Where a 3.0 mm fibre cable leaves an optical plug it needs protection from sharp bends. Datum: x rearwards from the housing's rear face, centred on the cable, in mm.

- The housing wall is 0.9 thick, with an opening 6.8 wide and 5.7 high, split at 1.95 above the cable's axis so that this part can be laid in. The space inside is 9.2 wide and 7.0 high, and free for 2.8 forward of the rear face.
- A crimped metal ring, 4.0 across, lies on the cable from x -3.0 to 6.0. This part is pushed over it.
- Side room: 12.6 between the heads of a pull tab. A soft pull ring lies above the cable behind x 29 and may touch.
- The cable is led round at a 35 radius in any direction and must not go under 30.
- Ends before x 55.
- 0 to 70 °C; 200,000 a year.

It has to be soft enough to bend and to slip over the ring, so it is injection moulded in TPE.

A neck fills the wall's opening, and a collar 8.8 x 6.7 mm and 1.5 mm long traps it inside. No glue or fastener is needed. Outside, a block 11 x 8 mm and 16 mm long covers the ring. From there a taper runs from 7.6 to 4.8 mm diameter and ends at x 45.5.

Nine pairs of slots, 0.8 mm wide and crossed in turn, let the taper bend both ways. They leave 0.6 to 1.0 mm of wall round the bore. They close fully only at a radius of about 20 mm, so the 30 mm limit rests on the stiffness of the material and has to be tested.

The bore is about 4 mm wide over the ring and 3 mm at the tip. It narrows one way, so the core pin draws out through the collar.

The part in CadQuery (millimetres):

```python
"""Boot."""

import cadquery as cq

LENGTH = 64.5
REAR_X = 63.6
CABLE_D = 3.0
BLOCK_L, BLOCK_W, BLOCK_H, BLOCK_R = 16.0, 11.0, 8.0, 1.2
BOOT_L, ROOT_D, TIP_D = 45.5, 7.6, 4.8
SLOTS, SLOT_X, SLOT_PITCH, SLOT_W, SLOT_FLOOR, SLOT_FALL = 9, 19.5, 2.7, 0.8, 2.55, 0.05
NECK_W, NECK_H, COLLAR_W, COLLAR_H, COLLAR_L = 6.8, 5.7, 8.8, 6.7, 1.5
ANCHOR_X = 53.5
SHANK_L = 8.0
TAIL_L = 4.5
SPIGOT_L = 4.5
ANCHOR_L = SHANK_L + TAIL_L + SPIGOT_L
CRIMP_D = 4.0


def along_x(x):
    return cq.Workplane("YZ", origin=(x, 0, 0))


def rounded_bar(x, length, w, h, r):
    profile = cq.Sketch().rect(w, h).vertices().fillet(r)
    return along_x(x).placeSketch(profile).extrude(length)


def revolved(points):
    return cq.Workplane("XY").polyline(points).close().revolve(360, (0, 0, 0), (1, 0, 0))


def boot_bore():
    """The half section of the bore: wide over the crimp ring, then close on the cable's jacket."""
    front, step = REAR_X - COLLAR_L - LENGTH, ANCHOR_X + ANCHOR_L + 0.5 - LENGTH
    return [(front, 0), (front, CRIMP_D / 2 + 0.05), (step, CRIMP_D / 2), (step + 2, CABLE_D / 2 + 0.1),
            (BOOT_L, CABLE_D / 2), (BOOT_L, 0)]


boot = (
    rounded_bar(0, BLOCK_L, BLOCK_W, BLOCK_H, BLOCK_R)
    .union(rounded_bar(0, REAR_X - LENGTH, NECK_W, NECK_H, 0.5))
    .union(rounded_bar(REAR_X - LENGTH, -COLLAR_L, COLLAR_W, COLLAR_H, 0.5))
    .faces(">X").edges().fillet(0.5)
    .union(revolved([(BLOCK_L - 1, 0), (BLOCK_L - 1, ROOT_D / 2), (BOOT_L, TIP_D / 2), (BOOT_L, 0)]))
    .faces(">X").edges().fillet(0.4)
    .cut(revolved(boot_bore()))
)

# pairs of slots, crossed in turn, let the taper bend both ways
for k in range(SLOTS):
    slots = (
        along_x(SLOT_X + k * SLOT_PITCH)
        .polarArray(SLOT_FLOOR - k * SLOT_FALL + ROOT_D / 2, 90 * k, 360, 2)
        .rect(ROOT_D, ROOT_D)
        .extrude(SLOT_W / 2, both=True)
    )
    boot = boot.cut(slots)

result = boot
```
